- Thrust ring on the pivot shaft of a robot's wheel suspension. It fills the space between a swinging steel arm and a fixed, painted side plate.
- Shaft: 7.95 mm in diameter.
- From the side plate's inner face, the arm's outer face is 3.5 mm away. The arm has a 10 mm bush flush in its hole and needs some end play.
- A fixed bar, 8 mm in diameter, runs parallel to the shaft, 13.65 mm from its axis.
- The arm swings 12° back and forth.
- Side thrust up to 210 N, when the loaded robot is skidded sideways.
- Dust and grit, no lubrication.
- 1,600 a year.

Steel rubs here without grease, beside paint that should last. Acetal slides dry on both and turns quickly from rod; 1,600 small rings a year don't call for a mould.

The ring is 3.25 mm long in the 3.5 mm space, so the arm keeps 0.25 mm of end play. Its bore of 8.1 mm is loose on the shaft, since the bush does the guiding.

The outside diameter is 14 mm. It has to reach past the 10 mm bush onto the arm's steel, and it does so with about 62 mm² after the edge breaks: 210 N / 62 mm² = 3.4 MPa, light for acetal. The fixed bar begins 9.65 mm from the axis, so 2.65 mm stays free.

The part in CadQuery (millimetres):

```python
"""Pivot collar."""

import cadquery as cq

BREAK = 0.3  # edge break and lead-in of turned pieces
GAP = 50
PLATE = 2
SLEEVE_BORE = 8.1
BUSH_T = 1
ARM_NEAR = 16.5  # inner face of the inner arm plates
ARM_FAR = ARM_NEAR + PLATE + BUSH_T
PIVOT_FLOAT = 0.25
PIVOT_COLLAR_D = 14


def sleeve(bore, d, length):
    return (
        cq.Workplane("XY")
        .circle(d / 2)
        .circle(bore / 2)
        .extrude(length)
        .edges("%CIRCLE")
        .chamfer(BREAK)
    )


PIVOT_COLLAR_L = GAP / 2 - ARM_FAR - PLATE - PIVOT_FLOAT

collar = sleeve(SLEEVE_BORE, PIVOT_COLLAR_D, PIVOT_COLLAR_L)

result = collar
```
